Lower shell for a robot's add-on rack deck. It closes the space under the chassis plate and is clamped between the deck's pillars and its rubber feet.

Positions are from the robot's turning axis, x to the right; z = 0 is the chassis plate's underside.
- Four pillars end at z = −62 with M4 threads, at (−145, ±295) and (−305, ±105). Feet 22 mm across are screwed to them from below.
- The chassis plate has its round edge at radius 367.2 and its straight edge at x = −121.8. The cover above it ends at radius 372 and x = −117, at z = 9; seen from above, the shell should close up to that line. In the straight edge, plate and cover have three finger notches, at y = 0 and ±264; the cover's are 66 wide at the mouth and 16 deep.
- Two steel bars, 30 wide and 4 thick, cross the straight side directly under the plate at y = ±90.
- The main unit's shell stands at x = −114.5.

The feet carry 90 N of racks and some 40 N of deck together. Wiped daily, 15 to 40 °C. Yearly need: 400.

This is a large shallow tub that carries load only where foot and pillar squeeze its floor, about 33 N each. I form it from 5 mm ABS sheet and rout it. The tub has 1.6 times the area of its outline, so the sheet draws down to about 3 mm; a mould for injection would not pay at 400 a year.

A formed tub needs leaning walls. The straight side leans 1.7 mm over its height, because the main unit stands beside it. The round side runs in by 22 mm at its middle, and the feet still land on flat floor. The floor's edge has a 6 mm radius and the corners 17 mm.

At the top the sheet rolls outwards into a rim 1.8 mm wide, trimmed to radius 372 and x = −117, the line of the cover above. The rim stiffens the edge. Two routed notches, 34 wide and 6 deep, clear the steel bars by 2 mm at the sides and below. The foot holes are 5.5 mm, so the shell can shift a little to line up with the cover.

On the straight side, wall and rim follow the three finger notches, 66 mm wide at the mouth and 16 mm deep at the rim. A wall that ran straight on would leave a hole into the tub under each, about 43 mm long and 11 mm wide, where spills and wiping water run in and stay. The wall leans in the notches too, and 4 mm of flat floor is left between the outer ones and the nearest feet.

CAD program (build123d, mm):

```python
"""Expansion shell. z = 0 is its underside, 65 below the chassis plate's; x and y are from the turning axis."""

import math
from build123d import *

WALL = 3  # the sheet after forming
FOOT_H = 5
FOOT_HOLE = 5.5
TRAY_T = 2
PILLAR_L = 60
TRAY_Z = FOOT_H + WALL
CHASSIS_Z = TRAY_Z + TRAY_T + PILLAR_L
SHELL_H = CHASSIS_Z - FOOT_H
TUB_NOOK = 2
ARC_SIDE = 3.05
ARC_ROLL = {20: 0.93, 45: 0.99, 65: 1, 88: 1.02}
ARC_R, ARC_X, ARC_CORNER = 372, -117, 15
ARC_FLOOR_R, ARC_FLOOR_SHIFT, ARC_FLOOR_X, ARC_STEP, ARC_EDGE = 368, 20, -120.5, 1.8, 6
NOTCH_Y, NOTCH_W, NOTCH_DEEP, NOTCH_R = 264, 58, 19, 14
ARC_PILLARS = [(-145, -295), (-145, 295), (-305, -105), (-305, 105)]
LINK_Y = 90
LINK_W = 30
LINK_T = 4
LINK_GAP = 2
LINK_NOTCH = (LINK_W + 2 * LINK_GAP, LINK_T + LINK_GAP)
HIGH = (Align.CENTER, Align.CENTER, Align.MAX)
UP = (0, 0, 1)


def polar(r, angle):
    return r * math.cos(math.radians(angle)), r * math.sin(math.radians(angle))


def on(way, level, points):
    """Places on a face that looks along way and lies at level; points are the other two coordinates."""
    k = [abs(v) for v in way].index(1)
    return [Plane((*p[:k], level, *p[k:]), x_dir=(k != 0, k == 0, 0), z_dir=way).location for p in points]


def drill(places, d, depth):
    with Locations(*places):
        Cylinder(d / 2, depth, align=HIGH, mode=Mode.SUBTRACT)


def segment(r, x, corner, notch_by=None):
    """The expansion deck's outline: the part of a circle left of x, with three finger notches that lie notch_by inside the cover's."""
    with BuildSketch() as sketch:
        Circle(r)
        with Locations((x, 0)):
            Rectangle(2 * r, 3 * r, align=(Align.MIN, Align.CENTER), mode=Mode.SUBTRACT)
        fillet([v for v in sketch.vertices() if abs(v.X - x) < 0.01], corner)
        if notch_by is not None:
            deep = NOTCH_DEEP + notch_by * (math.hypot(1, 2 * NOTCH_DEEP / NOTCH_W) - 1)
            half = deep * NOTCH_W / 2 / NOTCH_DEEP
            for y in (-NOTCH_Y, 0, NOTCH_Y):
                Polygon((x - deep, y), (x + deep, y - 2 * half), (x + deep, y + 2 * half), align=None, mode=Mode.SUBTRACT)
                fillet(sketch.vertices().sort_by_distance((x - deep, y, 0))[0], NOTCH_R + notch_by)
                for side in (-1, 1):
                    fillet(sketch.vertices().sort_by_distance((x, y + side * half, 0))[0], NOTCH_R - notch_by)
    return sketch.sketch


def between(floor, top, z):
    return [a + (b - a) * z / (SHELL_H - WALL) for a, b in zip(floor, top)]


def arc_shell_outline(z, inset):
    r, x, shift = between((ARC_FLOOR_R, ARC_FLOOR_X, ARC_FLOOR_SHIFT), (ARC_R - ARC_STEP, ARC_X - ARC_STEP, 0), z)
    return Pos(shift, 0) * segment(r - inset, x - shift - inset, ARC_CORNER + 2 - inset, ARC_X - x + inset)


def tub_body(outline, edge, inset=0, floor=0, top=SHELL_H):
    with BuildPart() as body:
        loft([Plane.XY.offset(z) * outline(z, inset) for z in (floor, top)], ruled=True)
        fillet(body.edges().group_by(Axis.Z)[0], max(edge - inset, TUB_NOOK - 0.2))
    return body.part


def tub(outline, edge, rim, side, thinned):
    """A formed tub whose sheet rolls over into a narrow rim, just outside the chassis' lower edge; side is its wall, measured level."""
    under = SHELL_H - WALL
    roll = [Plane.XY.offset(under + polar(left * WALL, a)[1]) * outline(under, polar(left * side, a)[0]) for a, left in {0: 1, **thinned}.items()]
    with BuildPart() as shell:
        with Locations((0, 0, SHELL_H)):
            Box(3 * ARC_R, 3 * ARC_R, WALL, align=HIGH)  # the rim is trimmed out of it last
        add(tub_body(outline, edge, 0, 0, SHELL_H - 1))
        for low, high in [*zip(roll, roll[1:])][::-1]:  # band by band from the top down; one loft through all the notched sections cuts nothing
            loft([low, high], ruled=True, mode=Mode.SUBTRACT)
        add(tub_body(outline, edge, side, WALL, under), mode=Mode.SUBTRACT)  # ends on the roll's lowest section
        extrude(Plane.XY.offset(-1) * rim, SHELL_H + 2, dir=UP, mode=Mode.INTERSECT)
    return shell.part


def link_notches(x):
    with Locations((x, -LINK_Y, SHELL_H), (x, LINK_Y, SHELL_H)):
        Box(30, LINK_NOTCH[0], 2 * LINK_NOTCH[1], mode=Mode.SUBTRACT)


with BuildPart() as shell:
    add(tub(arc_shell_outline, ARC_EDGE, segment(ARC_R, ARC_X, ARC_CORNER, 0), ARC_SIDE, ARC_ROLL))  # the rim has the cover's notches
    link_notches(ARC_X)
    drill(on(UP, WALL, ARC_PILLARS), FOOT_HOLE, WALL)

result = shell.part
```
